This is the outward half of the skin on a humanoid robot's right forearm; it also caps the elbow. Datum: the elbow axis, where it crosses the upright plane that holds the wrist's axis. The wrist's axis runs forward, 12 mm below the datum. The inward half meets this part on that plane.

A metal plate of the forearm lies 28 to 32.5 mm outward at the elbow, with screw heads on it up to 35.5 mm. Further on it lies 27 to 33 mm outward, with two holes 45 mm forward, one 1 mm above the datum and one 20 mm below. Tapping screws, 2.2 × 13 mm, come through them from the inward half and stand 4.4 mm past a point 33 mm outward. The wrist drive's lead runs forward from the elbow on the plate's outward face, between the two holes, with its middle about 35 mm outward. The upper arm's round end, 33 mm in radius about the elbow, reaches 27 mm outward and turns through 181°. The wrist drive, 54 mm in diameter, ends 115 mm forward, where the hand turns. A 44 mm trim disc is glued over the elbow. 4,000 a year.

The elbow decides the shape. The upper arm turns under this cover, so near the elbow I keep only a cap. Everything lower than 27.6 mm is cut away there, 0.6 mm above the upper arm's end, with a round clearance of 34.7 mm radius. The cap's outside is flat at 39.5 mm, which gives the disc its seat and leaves 1.6 mm between its inside and the screw heads. Its end is rounded to 35 mm about the elbow axis.

Further forward the cover becomes a half tube round the wrist drive and stops 1 mm short of the hand.

Two bosses, 4.2 mm across, end 33 mm outward, at the plate. The screws cut into their 1.8 mm pilot holes and clamp the plate between both halves. No screw shows on the outward face.

PA6-GF30 suits an arm that bumps into desks, and gives the threads a firm grip. It is moulded 2.4 mm thick with a straight outward pull.

CAD program (build123d, mm):

```python
"""Right forearm outer cover. The origin is the brief's datum: X forward, Y up, Z outward. The limb's middle lies WRIST_OUT inward of it."""

import math
from collections import namedtuple
from functools import cache
from build123d import *

WRIST_OUT = 4
BARREL = 32  # from a limb's middle to the output face of a module that lies across it
WALL, DRAFT = 2.4, 1.5  # of the moulded covers
FAR, SPANS = 400, 20


def section(x, y0, y1, z0, z1, n, mid, slope, rake, side):
    """The outline across X at x, above (side 1) or below (-1) its widest line. n: 2 an ellipse, 6 nearly square, for (above, below).
    slope, rake: its draft across and along X."""
    y, half = (y0 + y1) / 2, (y1 - y0) / 2
    high, power = (z1 - mid, n[0]) if side > 0 else (z0 - mid, n[1])
    lean = min(slope * abs(high), 0.6 * half)
    turns = [k * math.pi / SPANS for k in range(SPANS + 1)]
    rises = [0, *(math.sin(t) ** (2 / power) for t in turns[1:-1]), 0]
    poles = [(x + rake * abs(high) * r, y + (half - lean * r) * math.copysign(abs(math.cos(t)) ** (2 / power), math.cos(t)), mid + high * r) for t, r in zip(turns, rises)]
    curve = Edge.make_bspline(poles, [0] * 4 + list(range(2, SPANS - 1)) + [SPANS] * 4, 3)
    return Wire([curve, Edge.make_line((x, y0, mid), (x, y1, mid))])


def rounded(row, depth, how):
    """Rows that close an end over depth: a "dome", or a barrel about "y" or "z" whose edge is as round as the section's."""
    x, y0, y1, z0, z1, n = row
    y, out = (y0 + y1) / 2, []
    for f in (0.1, 0.2, 0.3, 0.4, 0.5, 0.6, 0.7, 0.8, 0.87, 0.93, 0.97, 0.99, 1):
        up, down = ((1 - (1 - f * f) ** (p / 2)) ** (1 / p) for p in n)
        fy, f0, f1 = {"dome": (f, f, f), "y": (up, f, f), "z": (f, down, up)}[how]
        out.append((x + depth * (1 - math.sqrt(1 - f * f)), y + (y0 - y) * fy, y + (y1 - y) * fy, z0 * f0, z1 * f1, n))
    return out


def even(rows):
    """Rows at even steps, on curves that pass through the given ones and never overshoot them."""
    flat = [(*r[:5], *r[5]) for r in rows]
    steps = [math.hypot(b[0] - a[0], max(abs(v - u) for u, v in zip(a[1:5], b[1:5]))) for a, b in zip(flat, flat[1:])]
    rates = [[(v - u) / h for u, v in zip(a, b)] for a, b, h in zip(flat, flat[1:], steps)]
    slopes = [rates[0], *([2 * p * q / (p + q) if p * q > 0 else 0 for p, q in zip(a, b)] for a, b in zip(rates, rates[1:])), rates[-1]]
    out, count = [], min(max(round(sum(steps) / 9), 12), 30)
    for i in range(count):
        s, k = i * sum(steps) / (count - 1), 0
        while k < len(steps) - 1 and s > steps[k]:
            s, k = s - steps[k], k + 1
        t, h = s / steps[k], steps[k]
        r = [(1 + 2 * t) * (1 - t) ** 2 * a + t * (1 - t) ** 2 * h * p + t * t * (3 - 2 * t) * b + t * t * (t - 1) * h * q
             for a, b, p, q in zip(flat[k], flat[k + 1], slopes[k], slopes[k + 1])]
        out.append((*r[:5], (r[5], r[6])))
    return out


def neighbours(rows):
    return [(rows[max(k - 1, 0)], rows[min(k + 1, len(rows) - 1)]) for k in range(len(rows))]


def body(rows, side, inset=0.0, start=None, end=None):
    """The half on that side of Z = 0 of a smooth solid through rows (x, y0, y1, z0, z1, n). start, end: (depth, kind) closes that end.
    With inset: the room so far under the skin, which reaches 1 past the parting and past an open end."""
    rows = [(*r[:5], r[5] if isinstance(r[5], tuple) else (r[5], r[5])) for r in rows]
    rows = [(r[0], *(r[i] + inset * math.hypot(1, (b[i] - a[i]) / (b[0] - a[0])) * (1 if i % 2 else -1) for i in range(1, 5)), r[5])
            for r, (a, b) in zip(rows, neighbours(rows))]
    for way, how in ((1, start), (-1, end)):
        first, rest = (rows[0], rows[1:]) if way > 0 else (rows[-1], rows[-2::-1])
        first = (first[0] + way * (inset if how else -bool(inset)), *first[1:])
        rows = ((rounded(first, way * max(how[0] - inset, 1), how[1]) if how else [first]) + rest)[::way]
    rows = even(rows)
    steep = [min(math.hypot(1, max(abs(b[1] - a[1]), abs(b[2] - a[2])) / (b[0] - a[0])), 4) for a, b in neighbours(rows)]
    middle, half = (rows[-1][0] + rows[0][0]) / 2, (rows[-1][0] - rows[0][0]) / 2
    return Solid.make_loft([section(*r, -side * bool(inset), slant(DRAFT) * s, slant(0.8) * (middle - r[0]) / half, side) for r, s in zip(rows, steep)])


def slant(degrees):
    return math.tan(math.radians(degrees))


def beyond(origin, normal):
    """All that lies on that side of a plane."""
    return Solid.make_cylinder(FAR, FAR, Plane(origin, z_dir=normal))


def peg(origin, way, length, d0, d1=None):
    """A cylinder, or a cone from diameter d0 to d1."""
    at = Plane(origin, z_dir=way)
    return Solid.make_cylinder(d0 / 2, length, at) if d1 is None else Solid.make_cone(d0 / 2, d1 / 2, length, at)


def drafted(points, z0, z1, taper):
    """A polygon at z0 that narrows by taper degrees toward z1 (negative: it widens)."""
    corners = [complex(*p) for p in points]
    turn = math.copysign(1, sum((a.conjugate() * b).imag for a, b in zip(corners, corners[1:] + corners[:1])))
    inward = [(b - a) / abs(b - a) * 1j * turn for a, b in zip(corners, corners[1:] + corners[:1])]
    moved = [p + abs(z1 - z0) * slant(taper) * (a + b) / (1 + (a.conjugate() * b).real) for p, a, b in zip(corners, inward[-1:] + inward[:-1], inward)]
    low, high = [(p.real, p.imag, z0) for p in corners], [(p.real, p.imag, z1) for p in moved]
    sides = [[low[k - 1], low[k], high[k], high[k - 1]] for k in range(len(low))]
    return Solid(Shell([Face(Wire.make_polygon(outline)) for outline in (low, high, *sides)]))


def one(shape):
    """The largest solid of a boolean's result."""
    return max((s for part in (shape if isinstance(shape, list) else [shape]) for s in part.solids()), key=lambda s: s.bounding_box(optimal=False).diagonal)


FORK = 30  # half the width of a barrel between its caps
CAP_TOP = 43.5
ELBOW_R = 33
FOREARM_ROWS = [(-35, -35, 35, -30, 41, (5, 3)), (6, -36, 34, -30, 41, (5, 3)), (30, -41, 24, -31, 41, (4.5, 2.8)), (48, -44, 18, -32, 41, (4.2, 2.6)),
                (68, -45, 20, -32, 39, (2.8, 2.3)), (92, -44, 20, -32, 34, 2.2), (114, -43, 19, -31, 31, 2)]


@cache
def forearm_skin(side, inset=0.0):
    return one(body(FOREARM_ROWS, side, inset, (35, "z")).cut(beyond((0, 0, CAP_TOP - WRIST_OUT - inset), (0, 0, 1))))


def half_section(*points):
    """The face that is turned about Z, from (diameter, z) points."""
    return Face(Wire.make_polygon([(d / 2, 0, z) for d, z in points]))


TAB = 4.5
STOCK = 0.5
FOREARM_SCREWS = [(45, -20), (45, 1)]
Fixing = namedtuple("Fixing", "x y head joint d length grip floor", defaults=[None, 1.6])
Cover = namedtuple("Cover", "skin side fixings notches windows ribs pockets grooves", defaults=[()] * 6)
GROOVE_DEPTH = 0.6
WELL = {2.2: 4.8, 2.9: 6.1, 3: 6.1}


def pin(x, y, z, side, d):
    """A round core from z outward, with draft."""
    return peg((x, y, z), (0, 0, side), 120, d, d + 240 * slant(0.7))


def well(f):
    """The room for a screw's head and its driver, and the hole in its floor."""
    outline = [(0, -1), (f.d + 0.3, -1), (f.d + 0.3, f.floor), (WELL[f.d], f.floor), (WELL[f.d] + 240 * slant(0.7), f.floor + 120), (0, f.floor + 120)]
    return Solid.revolve(half_section(*((d, f.head * z) for d, z in outline)), 360, Axis.Z).moved(Pos(f.x, f.y, f.joint))


def grown(points, by):
    (x0, x1), (y0, y1) = ((min(v), max(v)) for v in zip(*points))
    return [(x + by * (2 * x - x0 - x1) / (x1 - x0), y + by * (2 * y - y0 - y1) / (y1 - y0)) for x, y in points]


def sunk(cover, wall):
    """What stands inward round wells and pockets, with that wall."""
    side = cover.side
    return [*(pin(f.x, f.y, f.joint + side * f.floor * (1 - wall / WALL), side, WELL[f.d] + 1.1 * wall) for f in cover.fixings if f.head == side),
            *(drafted(grown(points, 0.8 * wall), side * (floor - 0.8 * wall), side * 120, -3) for points, floor in cover.pockets)]


def pilots(cover):
    """The holes that the other half's screws cut into."""
    return [peg((f.x, f.y, f.grip - cover.side), (0, 0, cover.side), f.length - f.floor - abs(f.grip - f.joint) + 1.7, 0.8 * f.d)
            for f in cover.fixings if f.head != cover.side and f.grip is not None]


def moulded(cover):
    skin, side = cover.skin, cover.side
    heads, tips = [f for f in cover.fixings if f.head == side], [f for f in cover.fixings if f.head != side and f.grip is not None]
    inward = [*sunk(cover, WALL), *(pin(f.x, f.y, f.grip, side, 1.9 * f.d) for f in tips), *cover.ribs]
    openings = [*cover.windows, *(drafted(points, side * floor, side * 120, -3) for points, floor in cover.pockets), *(well(f) for f in heads), *pilots(cover)]
    with BuildPart() as p:
        add(skin(side))
        add(one(skin(side, WALL).cut(*inward)) if inward else skin(side, WALL), mode=Mode.SUBTRACT)
        for hollows in (*cover.notches, openings):
            if hollows:
                add(hollows, mode=Mode.SUBTRACT)
        for groove in cover.grooves:
            add(groove.cut(skin(side, GROOVE_DEPTH)), mode=Mode.SUBTRACT)
        for f in (f for f in heads if f.joint * side < 0):  # a boss that reaches past the parting
            boss = one(pin(f.x, f.y, f.joint, side, WELL[f.d] + 1.1 * WALL).cut(beyond((0, 0, 0), (0, 0, side))))
            add(boss.cut(well(f)))
    return p.part


def forearm_cover(side):
    high, tab = FORK + 1.6 - WRIST_OUT if side > 0 else 40, BARREL - WRIST_OUT
    clear = [peg((0, 0, -side), (0, 0, side), high + 1, 2 * ELBOW_R + 3.4, 2 * ELBOW_R + 2.4),
             drafted([(0, 0), (32, 7), (58, 12.5), (64, 60), (-60, 60), (-60, -60), (31, -60)], -side, side * high, 0.7)]
    return Cover(forearm_skin, side, [Fixing(*s, -1, tab - STOCK - 0.5, 2.2, 13, tab + TAB + 0.5, 2.6) for s in FOREARM_SCREWS], clear)


@cache
def make_right_forearm_outer_cover():
    return moulded(forearm_cover(1))


result = make_right_forearm_outer_cover()
```
